We need the front half of the cover over a delivery robot's electronics deck. Datum: top face of the chassis plate, midway between the wheels, front toward −y.

- It stands on four M4 spacers at (±183, −45) and (±183, −135), 25 mm high. The outer shoulder cover lies on the same points, its underside at 28 mm. That cover's opening is 348 mm wide and ends at y = −197.
- A lidar turret, 60 mm across at (0, −150), rises from 91 to 124 mm. It needs at least 220 degrees of view above 98 mm.
- The fascia's underside is at 131 mm. Cables and two 25 mm posts at (±95, −50) pass up into it.
- The rear cover starts at y = 0.5; its outer 1.4 mm of skin overlaps ours as far as y = 5.5.

Indoor use, wiped daily, knocked by luggage. 1,000 a year.

The cover has to close off the electronics yet leave the lidar almost free. It is therefore a low deck with a narrower neck behind. I mould it in ABS with 3 mm walls; 1,000 a year pays for a tool that forms ears, neck and lip in one shot.

The deck's top is at 97 mm, with a 63 mm hole that leaves 1.5 mm round the turret. The neck starts at y = −75 and has rounded corners, so the lidar sees about 240 degrees. It stops at 130 mm, 1 mm under the fascia, and its 230 mm wide opening clears both posts.

Four ears, 3 mm thick, fill the space between spacers and shoulder, so the same screws clamp both covers. The skirt is 346 mm wide at its foot, which leaves 1 mm a side in the shoulder's opening. At the joint a 1.4 mm lip runs under the rear cover to y = 5. Draft is 1 degree on the skirt and 2 on the neck.

The model, in OpenSCAD:

```openscad
// Front deck cover. Here z counts from the floor; the top face of the chassis plate, the brief's datum, is at z = 191.

$fn = 144;

WALL = 3;
DRAFT = 1;
LAP = 5;  // where the halves of a cover overlap
LAP_PLAY = 0.2;
CLEAR_M4 = 4.5;  // ISO 273 medium
BASE_END = 260;
SPLIT_GAP = 1;
WELL_Z = 222;
DECK_HALF = 173;
DECK_END = 196;
DECK_R = 28;
DECK_Z = 288;
NECK_HALF = 150;
NECK_FRONT = -75;
NECK_REAR = 186;
DECK_FOOT = WELL_Z - 2 * WALL;
DECK_EAR = 14;
RISER_HALF = 115;
RISER_FRONT = -66;
RISER_REAR = 176;
FASCIA_Z = 322;
LIDAR_Y = -150;
LIDAR_D = 60;
COVER_HOLES = [for (x = [-183, 183], y = [-135, -45]) [x, y]];

NECK_DRAFT = 2;
BOW = 3;
EDGE_R = 4.5;
EDGE_STEPS = 12;
BOW_STEPS = 24;
SLICE = 0.01;  // thickness of the sections that are hulled
eps = 0.1;

// A rectangle between these limits, with corners of radius r.
module panel(x0, x1, y0, y1, r) {
    translate([x0 + r, y0 + r])
        offset(r = r)
            square([x1 - x0 - 2 * r, y1 - y0 - 2 * r]);
}

// Points of an arc over the chord from -half to half, with its crown at y = 0.
function bowed(half, bow) =
    let (r = (half * half + bow * bow) / (2 * bow), a = asin(half / r))
    [for (i = [0:BOW_STEPS])
        let (t = a * (2 * i / BOW_STEPS - 1))
        [r * sin(t), r * (1 - cos(t))]];

// A level outline with round corners, whose front and rear are bowed.
// The draft moves the finished outline inwards.
module plan(half, front, rear, r, bow, inset = 0, draft = 0) {
    arc = bowed(half - inset, bow);
    offset(r = r - inset - draft)
        offset(delta = inset - r)
            polygon(concat(
                [for (p = arc) [p.x, front + inset + p.y]],
                [for (p = arc) [-p.x, rear - inset - p.y]]
            ));
}

// A drafted block with a rounded top edge; drop extends it below its foot.
module drafted(half, front, rear, height, taper, inset, drop = 0) {
    r = EDGE_R - inset;
    centre = (height - r) * tan(taper) + r / cos(taper);
    hull() {
        translate([0, 0, -drop])
            linear_extrude(SLICE)
                plan(half, front, rear, DECK_R, BOW, inset, -drop * tan(taper));
        for (i = [0:EDGE_STEPS]) {
            a = taper + (90 - taper) * i / EDGE_STEPS;
            translate([0, 0, height - r + r * sin(a) - SLICE])
                linear_extrude(SLICE)
                    plan(half, front, rear, DECK_R, BOW, inset, centre - r * cos(a));
        }
    }
}

module slot(length, width) {
    hull()
        for (side = [-1, 1])
            translate([side * (length - width) / 2, 0])
                circle(d = width);
}

// All that lies outside the front half's lip.
module rebate() {
    difference() {
        translate([-BASE_END, -SPLIT_GAP / 2, 0])
            cube([2 * BASE_END, 2 * LAP, FASCIA_Z + WALL]);
        deck_form((WALL + LAP_PLAY) / 2, eps);
    }
}

// Keeps the front half of a cover, with the lip over which the rear half laps.
module keep_front() {
    difference() {
        children();
        translate([-BASE_END, LAP, 0])
            cube([2 * BASE_END, BASE_END, FASCIA_Z + WALL]);
        rebate();
    }
}

module deck_form(inset, drop = 0) {
    translate([0, 0, DECK_FOOT])
        drafted(DECK_HALF, -DECK_END, DECK_END,
                DECK_Z - DECK_FOOT - inset, DRAFT, inset, drop);
    translate([0, 0, DECK_Z - WALL])
        drafted(NECK_HALF, NECK_FRONT, NECK_REAR,
                FASCIA_Z - SPLIT_GAP - DECK_Z + WALL - inset, NECK_DRAFT, inset, eps);
}

// The opening by which posts and cables pass from the deck into the fascia
module riser() {
    translate([0, 0, FASCIA_Z - WALL - 2])
        linear_extrude(2 * (WALL + 2))
            panel(-RISER_HALF, RISER_HALF, RISER_FRONT, RISER_REAR, 14);
}

module deck_front() {
    keep_front()
        difference() {
            union() {
                deck_form(0);
                for (p = COVER_HOLES)  // ears, which share the shoulder's screws
                    translate([p.x - sign(p.x) * DECK_EAR, p.y, DECK_FOOT])
                        linear_extrude(WALL)
                            slot(3 * DECK_EAR, DECK_EAR);
            }
            deck_form(WALL, eps);
            for (p = COVER_HOLES)
                translate([p.x, p.y, DECK_FOOT - 8])
                    cylinder(d = CLEAR_M4, h = 16);
            riser();
        }
}

difference() {
    deck_front();
    translate([0, LIDAR_Y, DECK_Z - 8])
        cylinder(d = LIDAR_D + 3, h = 16);
}
```
